This is the body of a grease-filled worm gearbox that swings a robot's climbing arms with up to 250 N m; 40 a year. Datum: the output axis, at the wheel's middle plane.

The wheel is 99 mm across. The worm lies 63 mm above, 116 mm long, with a 25 × 47 × 12 bearing at each end. End covers sit on faces 60 mm either side, each with four M5 at 37 mm above and below the worm's axis and 10 mm either side. The worm thrusts with 5.5 kN. A 40 × 62 × 12 output bearing lies 23 to 35 mm behind the datum. A cover with a 101 mm spigot and four M4 at 56 mm radius, 30° above and below the horizontal, closes the front, 28 mm ahead. It holds a second output bearing of the same size, 51 to 63 mm ahead.

A stay 28 mm behind has M8 threads at (±52, −53) and (30, 108), and the box must float on it by 2 mm. Its screws clamp the box through washers 23 mm across and 4 mm thick. The stay is open round the axis, down to 42 mm below it. An encoder needs two M3, 72 mm apart, on the back, 38 mm behind the datum. There is room for 69 mm below and 125 above.

Forty a year do not pay for a casting, so I mill the housing from 6061-T6. The wheel's pocket, 101 mm, and the output bearing's seat are bored from the front in one clamping, which keeps them in line with the cover. The worm's bore goes straight through at 46.98 mm, so both its bearings share one axis. It breaks into the pocket by 23.5 + 50.5 − 63 = 11 mm, where the teeth meet.

The body is 56 mm deep, which leaves 4.5 mm beside the worm's bore. Its top is cut down to 92 mm between the ends. At the ends it rises to 107, to hold the upper M5 threads, 13 mm deep. Each of the four screws at an end carries 5.5 / 4 = 1.4 kN of thrust.

Three 10 mm lugs have 12 mm holes, so an M8 screw can move 2 mm each way. The lowest lug ends 65 mm below the axis. A tapped hole on top takes a grease nipple.

The part in OpenSCAD (millimetres):

```openscad
/* Worm housing: z runs along the output axis toward the cover, y up. Filled with 80 g of
   synthetic worm gear grease; four sealed bearings and the cover's O-ring keep it in. */

$fn = 96;
FINE = 240;  // facets of the large circles
eps = 0.01;

EDGE = 0.5;  // lead-in chamfer
WORM_CENTRES = 63;
BOX_HALF = 60;
BOX_TOP = 92;
BOX_BACK = -28;
BOX_FACE = 28;
BOX_WALL_D = 111;
BOX_FLANK = [[BOX_HALF, 16], [53, -33]];  // it narrows below the worm
BOX_BOSS_D = 72;
BOX_BOSS_Z = -38;
BOX_LUG_D = 24;
BOX_LUG_T = 10;
BOX_POCKET_D = 101;
BOX_FLOOR = -23;
BOX_BEARINGS_AT = [-35, 51];
BOX_SEAT_D = 46.98;  // seats: 7005 and 61908
OUTPUT_SEAT_D = 61.98;
BOX_PASSAGE_D = 56;
BOX_TAPS = [[3, 8], [4, 10], [5, 13]];  // depth of thread by size
STAY_HOLE_D = 12;
STAY_SCREWS = [[-52, -53], [52, -53], [30, 108]];
MILL_R = 8.5;
COVER_SCREWS = [for (a = [30, 150, 210, 330]) 56 * [cos(a), sin(a)]];
MOTOR_PLATE_H = 88;
WORM_END_SCREWS = [for (u = [-10, 10], v = [-37, 37]) [u, v]];
ENCODER_EARS = 72;
AXIS = [[0, 0]];

function pair(distance) = [[-distance / 2, 0], [distance / 2, 0]];

// Two circles on the x axis and the tangents between them.
module lobe(r0, r1, length) {
    hull() {
        circle(r0);
        translate([length, 0]) circle(r1);
    }
}

module rounded_rectangle(size, r) {
    offset(r = r) offset(delta = -r) square(size);
}

// An outline with the mill's radius in its inside corners.
module blended() {
    offset(r = -MILL_R) offset(delta = MILL_R) children();
}

// Drills at these points, from start to end along z.
module holes(diameter, points, start, end) {
    for (p = points)
        translate([p.x, p.y, start]) cylinder(d = diameter, h = end - start);
}

// Chamfers a bore whose mouth is at z = 0, opening upward.
module lead_in(diameter) {
    translate([0, 0, -2 * EDGE])
        cylinder(r1 = diameter / 2 - EDGE, r2 = diameter / 2 + EDGE + eps, h = 2 * EDGE + eps);
}

module housing_outline() {
    edge = concat([[BOX_HALF, WORM_CENTRES + MOTOR_PLATE_H / 2]], BOX_FLANK);
    difference() {
        union() {
            polygon(concat([for (p = edge) [-p.x, p.y]], [for (i = [2:-1:0]) edge[i]]));
            circle(d = BOX_WALL_D, $fn = FINE);
        }
        translate([14 - BOX_HALF, BOX_TOP]) rounded_rectangle([2 * BOX_HALF - 28, 40], 9);
    }
}

// With the three lugs for the torque stay.
module housing_back() {
    top = STAY_SCREWS[2];
    width = BOX_HALF - top.x + BOX_LUG_D / 2;
    height = 3 * BOX_LUG_D;
    housing_outline();
    for (i = [0, 1])
        hull() {
            circle(d = BOX_LUG_D);
            translate(STAY_SCREWS[i]) circle(d = BOX_LUG_D);
        }
    translate([BOX_HALF - width, top.y + BOX_LUG_D / 2 - height])
        rounded_rectangle([width, height], BOX_LUG_D / 2);
}

module housing() {
    difference() {
        union() {
            translate([0, 0, BOX_BACK]) {
                linear_extrude(BOX_FACE - BOX_BACK) blended() housing_outline();
                linear_extrude(BOX_LUG_T) blended() housing_back();
            }
            translate([0, 0, BOX_BOSS_Z])
                linear_extrude(BOX_BACK - BOX_BOSS_Z + eps)
                    for (a = [0, 180])
                        rotate(a) lobe(BOX_BOSS_D / 2, 5, ENCODER_EARS / 2);
        }
        holes(BOX_POCKET_D, AXIS, BOX_FLOOR, BOX_FACE + eps, $fn = FINE);
        translate([0, 0, BOX_FACE]) lead_in(BOX_POCKET_D, $fn = FINE);
        holes(OUTPUT_SEAT_D, AXIS, BOX_BEARINGS_AT[0], BOX_FLOOR + eps, $fn = FINE);
        holes(BOX_PASSAGE_D, AXIS, BOX_BOSS_Z - eps, BOX_FLOOR + eps, $fn = FINE);
        rotate([90, 0, 90])
            holes(BOX_SEAT_D, [[WORM_CENTRES, 0]], -BOX_HALF - eps, BOX_HALF + eps, $fn = FINE);
        holes(4, COVER_SCREWS, BOX_FACE - lookup(4, BOX_TAPS), BOX_FACE + eps);
        holes(3, pair(ENCODER_EARS), BOX_BOSS_Z - eps, BOX_BOSS_Z + lookup(3, BOX_TAPS));
        holes(STAY_HOLE_D, STAY_SCREWS, BOX_BACK - eps, BOX_BACK + BOX_LUG_T + eps);
        rotate([-90, 0, 0])
            holes(6, AXIS, WORM_CENTRES, BOX_TOP + eps);  // DIN 71412 grease nipple
        for (end = [0, 1])
            mirror([end, 0, 0]) rotate([90, 0, 90]) {
                translate([WORM_CENTRES, 0, BOX_HALF]) lead_in(BOX_SEAT_D, $fn = FINE);
                holes(5, [for (p = WORM_END_SCREWS) [WORM_CENTRES + p[1], p[0]]],
                      BOX_HALF - lookup(5, BOX_TAPS), BOX_HALF + eps);
            }
    }
}

housing();
```
